An iron gear housing has an inspection window in its top, over an oil bath. It needs a removable lid.

Requirements, measured from the middle of the recess round the window:
- The recess is 66 × 82 mm with 7 mm corner radii, and 4.8 mm deep.
- The window is 38 × 50 mm, with its middle 1 mm off along the short side.
- Four M4 threads, 9 mm deep, stand at ±26 and ±34 mm.
- A 1 mm rubber gasket lies on the recess floor and is squeezed to 0.8 mm.
- Neither lid nor screws may stand above the housing's top face.
- Oil splashes below and coolant falls from above. There is no pressure.
- 60 a year.

With the gasket squeezed, 4 mm of depth is left for lid and screw heads. A flat 3 mm plate lies 1 mm below the top face. Countersunk M4 screws keep their heads within it. Their countersinks are 2.2 mm deep, so 2 mm sheet would be cut right through.

The plate is 64.4 × 80.4 mm, which leaves 0.8 mm all round for the tolerance of recess and coating. Its corners are 6.2 mm in radius and keep the same gap.

Mild steel cut by laser needs no tool, and the countersinks are made in a drill jig. Black paint keeps the coolant off.

The part in FreeCAD (millimetres):

```python
"""Top plate, drawn where it stands in the product: the middle of the recess is at x = -494, y = 13, its short side runs along x, and the housing's top face is at z = 596."""

import FreeCAD as App
import Part
from FreeCAD import Vector

HOUSING_TOP = 596
ACCESS_GAP = 0.8
TOP_PLATE = (-527, -461, -28, 54)
FLANGE_SHEET = 3
DOWN = Vector(0, 0, -1)
CLEARANCE = {3: 3.4, 4: 4.5, 5: 5.5, 6: 6.6, 8: 9, 10: 11, 12: 13.5, 16: 17.5}


def corners(a0, a1, b0, b1, inset=0):
    return [(a0 + inset, b0 + inset), (a1 - inset, b0 + inset), (a1 - inset, b1 - inset), (a0 + inset, b1 - inset)]


def clear(size, at, way, depth):
    """Cutters for countersunk clearance holes: their mouths, the way into the metal and the depth."""
    d = CLEARANCE[size]
    sink = 2.24 * size  # countersink, 90 degrees
    cutters = []
    for p in at:
        cutters.append(Part.makeCylinder(d / 2, depth + 0.5, p, way))
        cutters.append(Part.makeCone(sink / 2, d / 2, (sink - d) / 2, p, way))
    return cutters


TOP_PLATE_HOLES = clear(4, [Vector(x, y, HOUSING_TOP - 1) for x, y in corners(*TOP_PLATE, 7)], DOWN, FLANGE_SHEET)


def top_plate(gap=0):
    x0, x1, y0, y1 = TOP_PLATE
    plate = Part.makeBox(x1 - x0 - 2 * gap, y1 - y0 - 2 * gap, FLANGE_SHEET,
                         Vector(x0 + gap, y0 + gap, HOUSING_TOP - 1 - FLANGE_SHEET))
    upright = [e for e in plate.Edges if e.BoundBox.ZLength > FLANGE_SHEET / 2]
    return plate.makeFillet(7 - gap, upright)


result = top_plate(ACCESS_GAP)
for hole in TOP_PLATE_HOLES:
    result = result.cut(hole)

Part.show(result)
```
